- Trips an inductive end sensor as a vertical ram nears either end of its stroke.
- It sits on the ram's flat side wall. The sensor, 12 mm in diameter, looks along that wall with its axis 32 mm away from it.
- The sensor must see steel from 50 mm before the rubber buffer touches until the buffer is squeezed by 40 mm.
- No load but its own inertia; oil mist and dust.
- Two per machine, one for each end of the stroke: 24 a year.

The sensor has to stay covered over 50 + 40 = 90 mm of motion. If the flag were shorter, the signal would drop out with the ram in its buffer, and the control would think that the axis was free. The flag is therefore 110 mm long, with 20 mm in hand.

Only a short root needs to reach the wall. It is 40 mm long and stands out 52 mm, well past the sensor's axis. From it a tail 16 mm wide runs on, centred 32 mm from the wall, so it covers the 12 mm sensor with 2 mm on each side.

It is cut by laser from 10 mm S355, which needs no bracing, welded along its root and painted with the ram. Turned over, the same piece serves the other end of the stroke.

CAD program (CadQuery, mm):

```python
"""Ram flag. The origin is the middle of its root: the ram's wall is at x = -26, and the tail runs toward +y."""

import cadquery as cq

RAM = (200, 200, 6)
RAM_FACE = RAM[0] / 2
RAM_FLAG = (52, 40, 10)
LIFT_SENSOR = (132, 3210)
RAM_FLAG_TAIL = (16, 110)  # keeps the sensor covered to the end of the buffers' stroke


def upright(width, low, high, x=0):
    return cq.Workplane("XY").center(x, (low + high) / 2).rect(width, high - low)


tail = upright(
    RAM_FLAG_TAIL[0], 0, RAM_FLAG_TAIL[1] - RAM_FLAG[1] / 2, LIFT_SENSOR[0] - RAM_FACE - RAM_FLAG[0] / 2
).extrude(RAM_FLAG[2])

flag = (
    cq.Workplane("XY")
    .rect(*RAM_FLAG[:2])
    .extrude(RAM_FLAG[2])
    .edges("|Z")
    .fillet(3)
    .union(tail)
)

result = flag
```
